Design the hub of a transport wheel for a 21 kg ball launcher that is pulled over kerbs and gravel at walking pace; each wheel carries about 100 N, plus shocks. It turns on a fixed 10 mm steel axle, between a washer at its inner face and a clip 22.5 mm further out. A rubber tyre, 24 mm wide and 120 mm across, with 17.5 mm of rubber, is moulded onto it and must not creep or peel off. Dust and grit are normal, and nobody will grease it. 6,000 are needed a year.

Walking pace and 100 N need no ball bearing. The bore's draft lets a new hub bear only on a narrow band at its middle. With 2 mm bearing, the pressure on the 10 mm axle is 100 / (10 × 2) = 5 MPa. It falls as the band wears wider, but all 22 mm would bear, at 100 / (10 × 22) = 0.45 MPa, only after 0.12 mm of wear. At 1.2 m/s the bore rubs at 1.2 × 10 / 120 = 0.1 m/s, where dry polyamide stands only about 1 MPa for long. So the new band wears until it is about 10 mm wide, at 100 / (10 × 10) = 1 MPa. That takes 0.05 mm off the bore all round, which a transport wheel can spare. With a friction coefficient of 0.3 the heat is only 0.3 × 100 × 0.1 = 3 W, which the steel axle leads away, so the hub runs plain and dry. PA6-GF30 does that, resists shocks and is cheap to mould at this volume.

The bore is 10.24 mm at its middle and opens slightly toward both faces for draft. The hub is 22 mm long there, which leaves 0.5 mm of end play before the clip.

The rim is 85 mm across, the tyre's diameter less twice its rubber. A rib 2 mm high round its middle keys the rubber against sliding off sideways, and the mould parts there. The rib does not stop the rubber from creeping round the smooth rim or peeling off it. So the rim is degreased and coated with a bonding agent that suits polyamide and the tyre's rubber before the tyre is moulded on.

A 3 mm web near the outer side joins rim and centre, and keeps the walls thin and even. Five ribs stiffen it between the rim and a 50 mm raised cap.

CAD program (build123d, mm):

```python
"""Trolley hub. z = 0 is its inner face."""

from build123d import *

WALL = 3  # mouldings
RIM_KEY = 2
AXLE_D = 10
TYRE_W = 24
RIM_D, RIM_T, CAP_D, CAP_Z, WEB_FACE, SPOKES = 85, 3.5, 50, 22, 18, 5


def shape(*corners):
    """A face through corners (x, y) or (x, y, radius)."""
    with BuildSketch(mode=Mode.PRIVATE) as sketch:
        Polygon(*(c[:2] for c in corners), align=None)
        for *at, radius in (c for c in corners if len(c) == 3 and c[2]):
            fillet(sketch.vertices().sort_by_distance((*at, 0))[0], radius)
    face = sketch.sketch_local.face()
    return face if face.normal_at().Z > 0 else -face


def turned(*corners):
    """A solid of revolution about z through corners (r, z) or (r, z, radius)."""
    return Solid.revolve(Plane.XZ * shape(*corners), 360, Axis.Z)


def keyed_rim(r, mid, half, draft):
    """The face between a wheel's core and its rubber: drafted both ways, with a rib that keys the rubber on."""
    return [(r - draft, mid - half), (r, mid - 1.5), (r + RIM_KEY, mid - 1.4), (r + RIM_KEY, mid + 1.4), (r, mid + 1.5), (r - draft, mid + half)]


bore, rim, cap, mid = AXLE_D / 2 + 0.12, RIM_D / 2, CAP_D / 2, TYRE_W / 2
under = WEB_FACE - WALL
with BuildPart() as hub:
    # the rim is degreased and coated with a bonding agent before the tyre is moulded on
    add(turned((bore, mid), (bore + 0.12, 0), (bore + 2.6, 0), (bore + 2.9, CAP_Z - WALL), (cap - 3, CAP_Z - WALL), (cap - 2.8, under), (rim - 3, under), (rim - 2.7, 0), *keyed_rim(rim, mid, mid, 0.2),
               (rim - RIM_T, TYRE_W, 1), (rim - RIM_T - 0.2, WEB_FACE), (cap + 0.2, WEB_FACE), (cap, CAP_Z, 1.5), (bore + 0.1, CAP_Z)))
    with BuildSketch(Plane.XY.offset(WEB_FACE)):
        with PolarLocations((cap + rim - RIM_T) / 2, SPOKES):
            Rectangle(rim - RIM_T - cap + 3, 3)
    extrude(amount=CAP_Z - WEB_FACE - 0.5, taper=1)

result = hub.part
```
